A thin laminate tube, 16 mm outside and 14 mm inside, is clamped in a slit plastic socket at the root of a quadcopter's arm. Something inside must keep the tube from being crushed and give the clamping screws a hold.

- Datum: the socket's inner shoulder. The tube starts 1 mm from it.
- At the shoulder the socket has a seat 0.8 mm deep, 16.1 mm in diameter and 14.2 mm across two side flats, to stop rotation.
- An M2.5 x 6 screw enters from each side, 7.5 mm from the shoulder, through the tube's wall. Its tip ends 3.3 mm from the axis.
- Three motor leads with sleeved 3.5 mm bullet plugs are threaded through from the tube, and leave by an opening 11 mm high. They must not touch a thread or a sharp edge.
- 4,000 a year.

The screws need real threads close to a thin wall, so this is aluminium, turned from bar and then milled and tapped.

The body is 13.8 mm in diameter, 0.2 mm under the tube's bore, and 15 mm long over all, so it backs the wall well to both sides of the screws. A 1 mm flange of 16 mm diameter stops the tube's end. Two flats, 14 mm apart, drop into the socket's seat and line up the threads with the socket's screw holes; the tube is turned by hand until its own holes meet them.

The leads get an upright slot of 5.8 x 11 mm, which passes one sleeved plug beside the leads already through. It leaves a 4 mm cheek on each side. A screw holds 3.6 mm of thread there and stops 0.4 mm short of the slot, so its tip can't reach a lead. The tapped holes run on into the slot, though, and the thread of a plain hole ends in a sharp mouth flush with the wall, where the leads can touch it. Both inner mouths therefore have a countersink 3.1 mm wide and 0.3 mm deep, cut from inside the slot. It sets the thread's end back from the leads and stops 0.1 mm short of the screw's tip, so the screw loses no hold. A funnel 11.8 mm wide at the tube end guides the plugs in, and the exit has a 0.4 mm chamfer. Tumbling and anodising finish the edges.

CAD program (build123d, mm):

```python
"""Root plug. Along Z, standing on its flange; its slot stands upright in the arm, and its cheeks are tapped M2.5."""

from build123d import *

TUBE_D = 16
TUBE_WALL = 1
M25 = 2.5
SOCKET_SHOULDER = 10.5
LEAD_WAY = 11
CROSS_X = 18
PLUG_D, PLUG_LENGTH = TUBE_D - 2 * TUBE_WALL - 0.2, 15
PLUG_SLOT, PLUG_FUNNEL_D = 5.8, 11.8  # the slot passes a sleeved 3.5 mm bullet plug beside two leads
PLUG_FLANGE, PLUG_CHAMFER = 1, 0.4
PLUG_FLATS = 14
PLUG_MOUTH_D = 3.1  # countersinks where the tapped holes open into the slot

with BuildPart() as plug:
    Cylinder(PLUG_D / 2, PLUG_LENGTH, align=(Align.CENTER, Align.CENTER, Align.MIN))
    chamfer(plug.edges().filter_by(GeomType.CIRCLE).sort_by(Axis.Z)[-1], PLUG_CHAMFER)
    with BuildSketch():
        Circle(TUBE_D / 2)
        Rectangle(2 * TUBE_D, PLUG_FLATS, mode=Mode.INTERSECT)
    extrude(amount=PLUG_FLANGE)
    # Way for the motor leads: a funnel into the slot, and a chamfer where they leave it
    with BuildSketch():
        SlotOverall(LEAD_WAY, PLUG_SLOT)
    extrude(amount=PLUG_LENGTH, mode=Mode.SUBTRACT)
    chamfer(plug.faces().sort_by(Axis.Z)[0].inner_wires()[0].edges(), PLUG_CHAMFER)
    with Locations((0, 0, PLUG_LENGTH)):
        Cone(0, PLUG_FUNNEL_D / 2, PLUG_FUNNEL_D / 2, align=(Align.CENTER, Align.CENTER, Align.MAX), mode=Mode.SUBTRACT)
    with Locations(Plane.XZ * Pos(0, CROSS_X - SOCKET_SHOULDER)):
        Hole(M25 / 2)
    # Countersinks in the slot's walls, which keep the leads off the threads
    with Locations(*[Pos(0, 0, CROSS_X - SOCKET_SHOULDER) * Rot(turn, 0, 0) * Pos(0, 0, PLUG_SLOT / 2) for turn in (90, -90)]):
        Cone(PLUG_MOUTH_D / 2, 0, PLUG_MOUTH_D / 2, align=(Align.CENTER, Align.CENTER, Align.MIN), mode=Mode.SUBTRACT)

result = plug.part
```
